A trim piece for the root of a robot's leg: it hides the hip drive's mounting plate and the opening in the pelvis shell. Distances run outward along the hip axis from the pelvis' flat side face.

- Opening to hide: 107 × 88 with 34 mm corners, centred on the axis, the long side fore and aft. It is cut 3 deep, and at its four corners it runs about 2 mm over the edge of the flat face, where the shell curves away.
- Mounting plate: from 9 to 13 out, 105 long and 34 high with 5 mm corners, its middle 3 above the axis, and with an 86 mm disc on the axis. It has fixing points 47 before and behind the axis, 3 above it.
- Leg bracket: turns about the axis. Its root lies 14.0 out, where its corners sweep a radius of 40.1; it flares outward, and at 14.8 out they sweep 40.8.
- The leg's own shell turns from 15.2 outward.
- One design for both hips, no load but knocks.
- 200 a year.

Between the pelvis face and the turning leg there are 15.2 mm, and the skirt fills them from 0.2 to 14.8. It is a shallow printed PA12 cup, 112 long and 95 high, so it overlaps the opening all round, as seen along the axis. From the side a plain rim would not hide it: at the four corners the shell's edge lies 3 behind the flat face, and a slot about 3 high and 30 long would stay open under the rim. So the rim has a lip on its inside at each corner, 2 thick and about 36 long, which stands 1 inside the opening's edge and reaches 2.8 in past the pelvis face, 0.2 short of the shell's edge. The upper two lips begin 21 above the axis and the lower two 19 below it, and run from there round their corners; centred on the corners, the upper two would catch the ends of the mounting plate as the skirt slides on. The rim is 2 mm thick and the face 1.8.

The face lies on the mounting plate, and two M2.5 countersunk screws hold it there with nothing standing up towards the leg. It is the same fore and aft, so one piece fits both hips.

The centre hole has a radius of 40.7, which is 0.6 outside the bracket's corners at its root. At the skirt's outer face the bracket's flare sweeps 40.8, so in a plain hole it would rub there by 0.1. The hole's outer edge is therefore eased with a 0.8 mm chamfer at 45°, which keeps the hole's radius 0.6 above the bracket's all the way out.

The part in FreeCAD (millimetres):

```python
"""Hip skirt."""

import math

import FreeCAD as App
import Part
from FreeCAD import Vector

MOUNT = 4  # plates that carry a housing
CLEARANCE = {2: 2.4, 2.5: 2.9, 3: 3.4, 4: 4.5}
SUNK_HEAD = {2: 4.5, 2.5: 5.6, 3: 6.7, 4: 9.0}
WALL = 2
SKIRT_ROWS = [(0.2, -56, 56, -47, 48, 2.8), (8, -56, 56, -46.5, 47, 2.8), (14.8, -55.5, 55.5, -46, 46.5, 2.8)]  # along the hip pitch axis
HIP_PLATE = 9  # from the pelvis' side face
SKIRT_SCREWS = [(-47, 3), (47, 3)]
LIP_MIDDLE = (19.5, 10)  # y, z about which a corner of the pelvis' opening is rounded, with a radius of 34
LIP = [(31, -2.8), (33, -2.8), (33, 0.5), (35, 0.5), (35, 4), (31, 4)]  # radius about that, and x; its wider root joins the rim
LIP_LOW, LIP_HIGH, LIP_END = -19, 21, 24  # z where the lower and upper lips begin, clear of the mounting plate's ends; y where they end
X = Vector(1, 0, 0)


def block(x0, x1, y0, y1, z0, z1):
    (x0, x1), (y0, y1), (z0, z1) = sorted((x0, x1)), sorted((y0, y1)), sorted((z0, z1))
    return Part.makeBox(x1 - x0, y1 - y0, z1 - z0, Vector(x0, y0, z0))


def turned(profile):
    """The solid of a profile (radius, x) about the X axis."""
    points = [Vector(x, 0, r) for r, x in profile]
    return Part.Face(Part.makePolygon(points + points[:1])).revolve(Vector(0, 0, 0), X, 360)


def sunk(m, depth):
    """For a countersunk screw."""
    head, shank = SUNK_HEAD[m] / 2, CLEARANCE[m] / 2
    return turned([(0, 0), (head, 0), (shank, shank - head), (shank, -depth), (0, -depth)])


def spline(points, start, end):
    """A cubic curve through points at parameters 0, 1, 2..., with its derivatives at both ends."""
    last = len(points) - 1
    ways = [start, *[(b - a) * 0.5 for a, b in zip(points, points[2:])], end]
    for _ in range(40):  # settles the inner derivatives, for a continuous curvature
        for i in range(1, last):
            ways[i] = ((points[i + 1] - points[i - 1]) * 3 - ways[i - 1] - ways[i + 1]) * 0.25
    inner = [points[i] * 2 - points[i + 1] + (ways[i] * 2 + ways[i + 1]) * (1 / 3) for i in range(1, last)]
    poles = [points[0], points[0] + start * (1 / 3), *inner, points[-1] - end * (1 / 3), points[-1]]
    curve = Part.BSplineCurve()
    curve.buildFromPolesMultsKnots(poles, [4] + [1] * (last - 1) + [4], [float(k) for k in range(last + 1)], False, 3)
    return curve.toShape()


def section(x, y0, y1, z0, z1, n):
    """A superellipse across X."""
    y, half, mid, edges = (y0 + y1) / 2, (y1 - y0) / 2, (z0 + z1) / 2, []
    for high in (z1 - mid, z0 - mid):
        turns = [k * math.pi / 400 for k in range(401)]
        rise = [abs(math.sin(t)) ** (2 / n) if 0 < k < 400 else 0 for k, t in enumerate(turns)]
        fine = [Vector(x, y + half * math.copysign(abs(math.cos(t)) ** (2 / n), math.cos(t)), mid + high * r) for t, r in zip(turns, rise)]
        run = [0]
        for a, b in zip(fine, fine[1:]):
            run.append(run[-1] + (b - a).Length)
        points = [fine[0]]
        for k in range(1, 12):
            s = run[-1] * k / 12
            i = sum(r <= s for r in run) - 1
            points.append(fine[i] + (fine[i + 1] - fine[i]) * ((s - run[i]) / (run[i + 1] - run[i])))
        points.append(fine[-1])
        way = Vector(0, 0, math.copysign(run[-1] / 12, high))
        edges.append(spline(points, way, way * -1))
    return Part.Wire(edges)


def row_at(rows, x):
    """The row at x, on curves that pass through the given ones and never overshoot them."""
    steps = [b[0] - a[0] for a, b in zip(rows, rows[1:])]
    rates = [[(v - u) / h for u, v in zip(a, b)] for a, b, h in zip(rows, rows[1:], steps)]
    slopes = [rates[0], *([2 * p * q / (p + q) if p * q > 0 else 0 for p, q in zip(a, b)] for a, b in zip(rates, rates[1:])), rates[-1]]
    k = min(max(sum(r[0] <= x for r in rows) - 1, 0), len(steps) - 1)
    t, h = (x - rows[k][0]) / steps[k], steps[k]
    return [(1 + 2 * t) * (1 - t) ** 2 * a + t * (1 - t) ** 2 * h * p + t * t * (3 - 2 * t) * b + t * t * (t - 1) * h * q
            for a, b, p, q in zip(rows[k], rows[k + 1], slopes[k], slopes[k + 1])]


def body(rows, wall=0.0, count=10):
    """A smooth solid through rising rows; with wall, the room inside it, which runs past the open ends."""
    def slope(k, i):
        a, b = rows[max(k - 1, 0)], rows[min(k + 1, len(rows) - 1)]
        return (b[i] - a[i]) / (b[0] - a[0])

    laid = [(r[0], *(r[i] + wall * math.hypot(1, slope(k, i)) * (1 if i % 2 else -1) for i in range(1, 5)), r[5]) for k, r in enumerate(rows)]
    low, high = rows[0][0] - bool(wall), rows[-1][0] + bool(wall)
    run = [row_at(laid, low + (high - low) * k / (count - 1)) for k in range(count)]
    return Part.makeLoft([section(*r) for r in run], True, False, False, 8)


def lips():
    """They close the slots under the rim, where the opening's corners run off the pelvis' flat face."""
    (y, z), ring = LIP_MIDDLE, turned(LIP)
    return [ring.translated(Vector(0, i * y, j * z)).common(block(-5, 5, i * LIP_END, i * 60, start, j * 60))
            for i in (-1, 1) for j, start in ((-1, LIP_LOW), (1, LIP_HIGH))]


piece = body(SKIRT_ROWS, count=4)
piece = piece.cut(body(SKIRT_ROWS, WALL, count=4).common(block(-5, HIP_PLATE + MOUNT, -70, 70, -70, 70)))
piece = piece.fuse(lips()).removeSplitter()
piece = piece.cut(Part.makeCylinder(40.7, 20, Vector(0, 0, 0), X))
for y, z in SKIRT_SCREWS:
    piece = piece.cut(sunk(2.5, 3).translated(Vector(SKIRT_ROWS[-1][0], y, z)))
piece = piece.cut(turned([(0, 13.5), (40.2, 13.5), (41.7, 15), (0, 15)]))  # eases the hole's outer edge by 0.8, for the bracket's flare

result = piece.removeSplitter()
Part.show(result)
```
